At the free end of a robot vacuum's brush roller, something has to close the tube and carry it on its bearing. The ABS tube is 18 mm outside and 12 mm inside. The bearing, a 683 of 3 x 7 x 3 mm, starts 3.6 mm beyond the tube's end, in a holder 12 mm square whose face is 3 mm beyond that end. A knurled steel pin, 3 mm across and 12 mm long, is to link the two. The roller turns at 1,000 rpm among hair and grit. In a jam, its 0.2 N m at a radius of 19.7 mm puts up to 10 N on this end. The yearly need is 60,000.

Hair is the real enemy of this bearing, more than the 10 N. The plug therefore has a flange of 22 mm, wider than the 18 mm tube, so that hair creeping along the roller meets a step. The flange is 2 mm thick and leaves 1 mm to the bearing's holder.

Behind it, a hollow spigot of 11.96 mm goes 6 mm into the tube and is glued there. ABS on ABS bonds well, and the hollow keeps the walls near 2 mm, so that they don't sink.

A central hub holds the pin over 8.7 of its 12 mm, in a 2.96 mm bore, and the last 3 mm carry the bearing. In front, the hub runs on as a cone that narrows to 5.1 mm and ends 3.3 mm from the tube's end, 0.3 mm short of the bearing. Run right up to the bearing's face, it would still be 4.9 mm across there; the bearing's inner ring is only 4.3 mm across, so the turning cone would overlap the part that stands still by 0.3 mm all round, and rub on it. The pin goes to the bottom of its bore, and the bearing is pressed on flush with the pin's end, which sets the gap. The part is moulded, with the parting line at the flange, and needs no slide.

CAD program (FreeCAD, mm):

```python
"""Idle plug."""

import math

import FreeCAD as App
import Part
from FreeCAD import Vector

DRAFT = 1
TUBE_D = 18


def tan(angle):
    return math.tan(math.radians(angle))


def turned(profile):
    """Revolves a profile of (radius, height) about the z axis."""
    points = [Vector(r, 0, z) for r, z in profile]
    face = Part.Face(Part.makePolygon(points + points[:1]))
    return face.revolve(Vector(0, 0, 0), Vector(0, 0, 1), 360)


def posts(d, span, taper=DRAFT):
    """A round boss or pin, d across at the start of span."""
    start, end = span
    length = abs(end - start)
    way = math.copysign(1, end - start)
    return Part.makeCone(d / 2, d / 2 - length * tan(taper), length, Vector(0, 0, start), Vector(0, 0, way))


def pilots(span, d):
    """A cored hole with a lead-in at the start of span."""
    start, end = span
    lead = start + math.copysign(0.35, end - start)
    return turned([(0, start), (d / 2 + 0.35, start), (d / 2, lead), (d / 2, end), (0, end)])


TUBE_WALL = 3


def plug_body(flange):
    """An end plug of the roller: z = 0 is the tube's end, and the flange keeps hair from the bearing."""
    r = TUBE_D / 2 - TUBE_WALL - 0.02
    return turned([(0, flange), (11, flange), (11, flange - 1.6), (9.5, 0), (r, 0), (r - 0.08, -5.4), (r - 0.5, -6), (r - 1.8, -6), (r - 2, -1), (0, -1)])


plug = plug_body(2)
plug = plug.fuse(posts(5.8, (0, -8)))
plug = plug.fuse(posts(6.6, (1, 3.3), 18))  # ends 0.3 short of the bearing, whose inner ring is narrower
plug = plug.cut(pilots((3.3, -5.4), 2.96))

result = plug.removeSplitter()
Part.show(result)
```
